Each of the four thrusters of an underwater vehicle needs a ring round its propeller, to add thrust and shield the blade tips.

Datum: z runs along the thruster's axis from its cable end toward the outlet.

- The thruster's body is 58 mm in diameter up to z = 126. Three M3 threads lie inside it, reached through radial holes at z = 118, at 90, 210 and 330 degrees.
- The propeller is 99 mm across, and its blade tips turn between z = 159 and 171. It must draw out through the outlet.
- One thruster stands in a 120 mm well from z = 162 on. Outside 90 mm diameter, nothing may lie below z = 118, where another thruster passes.
- Full thrust is 90 N; assume that the ring takes all of it.
- Sunlight, salt water and knocks.
- 240 a year, all alike; there is money for one simple mould.

With 240 identical rings a year this piece earns a mould. ASA stands sunlight and water.

Nozzle, three struts and collar are one moulding. The nozzle is 62 mm long and 114 mm across at its lip, so it passes the 120 mm well. Its throat is 102 mm and widens by 0.6 degrees of draft toward the outlet, which leaves about 1.7 mm round the blade tips and lets the propeller out.

The mould parts at the lip, along the struts and in the throat, and the faces draw both ways from there. The screw holes are drilled and countersunk afterwards, so the mould needs no slides.

The collar fits over the body's end and runs from z = 110 to 130. The struts stand midway between the screws and are 17 mm along the flow but only 4.4 mm across it. If the ring took all 90 N, each strut would carry 30 N on an 18 mm lever. The struts lean 48 degrees from the radius toward the outlet, so square to its length a strut is only 11.3 mm deep: 540 / 55 mm³ = 10 MPa, about a quarter of what ASA bears.

CAD program (CadQuery, mm):

```python
"""Duct."""

import math
import cadquery as cq

CLEAR = {1.6: 1.8, 2: 2.4, 3: 3.4, 4: 4.5, 5: 5.5, 6: 6.6, 10: 10.5}
SINK = 2.24  # ISO 10642 head over thread diameter
EDGE = 0.5  # lead-in radius
SHELL_D = 58
RADIAL_SCREWS = 3
CUP_SCREW_Z = 118
DUCT_FROM, DUCT_TO, DUCT_D, DUCT_OUTLET_D, DUCT_BORE, DUCT_WALL = 123, 185, 114, 110, 102, 4
COLLAR_D, COLLAR_FROM, COLLAR_TO, COLLAR_PLAY, STRUT_T, STRUT_W = 66, 110, 130, 0.2, 4.4, 17
LIP_Z, STRUT_Z, THROAT_Z, DRAFT = 126, 120, 138, 0.6  # the mould parts at the lip, along the struts and in the throat


def outline(*corners):
    """A closed sketch through corners (x, y) or (x, y, radius)."""
    sketch = cq.Sketch().polygon([c[:2] for c in corners + corners[:1]])
    for x, y, radius in (c for c in corners if len(c) > 2):
        sketch = sketch.reset().vertices(cq.selectors.NearestToPointSelector((x, y, 0))).fillet(radius)
    return sketch.reset()


def turned(sketch):
    return cq.Workplane("XZ").placeSketch(sketch).revolve(360, (0, 0, 0), (0, 1, 0))


def countersunk(d, depth):
    """A clearance hole for an ISO 10642 screw, down from z = 0."""
    head, clear = SINK * d, CLEAR[d]
    return (
        cq.Workplane("XZ")
        .polyline([(0, 0.5), ((head + 1) / 2, 0.5), (clear / 2, (clear - head) / 2), (clear / 2, -depth), (0, -depth)])
        .close()
        .revolve(360, (0, 0, 0), (0, 1, 0))
    )


def ring(body, count, start=0):
    """Copies of a body turned round the z axis."""
    return [body.rotate((0, 0, 0), (0, 0, 1), start + k * 360 / count) for k in range(count)]


def strut():
    root, tip = COLLAR_D / 2, DUCT_BORE / 2
    sections = [
        cq.Workplane("YZ", origin=(radius, 0, z)).ellipse(STRUT_W / 2, STRUT_T / 2, rotation_angle=90).val()
        for radius, z in ((root - 2, STRUT_Z), (root + 1, STRUT_Z), (tip - 1, THROAT_Z), (tip + 2, THROAT_Z))
    ]
    return cq.Workplane(obj=cq.Solid.makeLoft(sections, True))


def moulded_duct():
    lean, lip, throat, outlet = math.tan(math.radians(DRAFT)), DUCT_D / 2, DUCT_BORE / 2, DUCT_OUTLET_D / 2
    taper, seat, hub = (DUCT_TO - THROAT_Z) * lean, (SHELL_D + COLLAR_PLAY) / 2, COLLAR_D / 2
    nozzle = outline(
        (lip - 0.05, DUCT_FROM, 1.8), (lip, LIP_Z), (lip - 0.05, LIP_Z + 2, 6), (outlet + taper, THROAT_Z - 3, 16), (outlet, DUCT_TO, 1.5), (throat + taper, DUCT_TO, 1.5),
        (throat, THROAT_Z), (throat + 0.1, THROAT_Z - 3, 20), (lip - DUCT_WALL, DUCT_FROM, 1.8))
    collar = outline(
        (seat + (COLLAR_TO - COLLAR_FROM) * lean, COLLAR_FROM, EDGE), (hub - (STRUT_Z - COLLAR_FROM) * lean, COLLAR_FROM, 1), (hub, STRUT_Z),
        (hub - (COLLAR_TO - STRUT_Z) * lean, COLLAR_TO, 1), (seat, COLLAR_TO))
    duct = turned(nozzle).union(turned(collar))
    for arm in ring(strut(), RADIAL_SCREWS, 30):
        duct = duct.union(arm)
    return duct


duct = moulded_duct()
screw = countersunk(3, 5).rotate((0, 0, 0), (0, 1, 0), 90).translate((COLLAR_D / 2, 0, CUP_SCREW_Z))
for hole in ring(screw, RADIAL_SCREWS, 90):
    duct = duct.cut(hole)

result = duct
```
